Design the ring that guides the upper part of a cluster of 64 live contact fingers at 12 kV. Heights are from the ring's underside, radii from its axis.

- 32 finger pairs, 6.0 mm thick, in eight groups of four at 10.4° pitch with 13.8° between groups.
- Each finger straddles the ring with a notch 2.6 mm wide. Its floor rests at radius 61 mm and presses inward with up to 31 N.
- Finger heads measure 15.5 mm radially and must pass up through the ring at assembly.
- Eight posts below, at radius 63.5 mm in the middle of the wide gaps, with 3.1 mm spigots to be riveted.
- A 109 mm conductor, up to 1.5 mm off centre, passes through without touching.
- A coil spring lies above, from height 2.7 mm, outside radius 67 mm. The springs reach 150 mm across in service; their field should be smoothed.
- Room: 180 mm across.
- Encircles 3150 A at 50 Hz without heating.
- Hands may press down with 250 N.
- 12,000 a year.

I use 1.5 mm sheet in 304, which is non-magnetic and leaves 0.55 mm of play each way in the notches. The disc is blanked and its rim drawn; bore, slots and holes are pierced last, so drawing cannot pull them out of place.

Closed slots run from radius 61 to 76.8 mm. That is 15.8 mm, enough for the heads, and ends just short of the bend at 77 mm. They are 6.4 mm wide.

A 114 mm bore leaves 1 mm beside the off-centre conductor and a 4 mm band inside the slots. The fingers load that band with at most 64·31/(2π) = 316 N, or 53 MPa.

The rim turns down at 160 mm diameter with a 3 mm outer radius, so a smooth bend and wall face outward beside the springs and the cut edge faces down. Its full depth is 5.7 mm.

The 250 N is safe only when spread round the rim. One palm is likely to bend the sheet, so the ring must not be used to force the cluster on.

The part in build123d (millimetres):

```python
"""Upper ring. Its slots are long enough to pass a finger's head; the turned-down rim smooths the electric field."""

from build123d import *

FINGER_T = 3
POSTS, PAIRS_A_GROUP, PAIR_PITCH = 8, 4, 10.4
SHEET = 1.5
UPPER_BORE = 114
SLOT_W, SLOT_ROUND = 2 * FINGER_T + 0.4, 0.2
SLOT_END_R = 76.8
RIM_D, RIM_H, RIM_ROUND = 160, 5.7, 3
UPPER_ROOT_R = 61
POST_R = 63.5
RIVET_HOLE = 3.3
POST_ANGLES = [360 / POSTS * k for k in range(POSTS)]
PAIR_ANGLES = [a + 180 / POSTS + (k - (PAIRS_A_GROUP - 1) / 2) * PAIR_PITCH
               for a in POST_ANGLES for k in range(PAIRS_A_GROUP)]


def ring_piercings(bore, root_r):
    """The bore, a slot for each pair of fingers and a hole for each post."""
    with BuildSketch() as piercings:
        Circle(bore / 2)
        with Locations(*[Rot(0, 0, a) * Pos((root_r + SLOT_END_R) / 2, 0) for a in PAIR_ANGLES]):
            RectangleRounded(SLOT_END_R - root_r, SLOT_W, SLOT_ROUND)
        with PolarLocations(POST_R, POSTS):
            Circle(RIVET_HOLE / 2)
    return piercings.sketch


def ring_form(inset):
    """The outside (inset 0) or inside (inset SHEET) of the drawn upper ring."""
    with BuildPart() as form:
        with BuildSketch(Plane.XY.offset(SHEET - RIM_H)):
            Circle(RIM_D / 2 - inset)
        extrude(amount=RIM_H - inset)
        fillet(form.edges().sort_by(Axis.Z)[-1], RIM_ROUND - inset)
    return form.part


with BuildPart() as ring:
    add(ring_form(0))
    add(ring_form(SHEET), mode=Mode.SUBTRACT)
    extrude(ring_piercings(UPPER_BORE, UPPER_ROOT_R), amount=RIM_H, both=True, mode=Mode.SUBTRACT)

result = ring.part
```
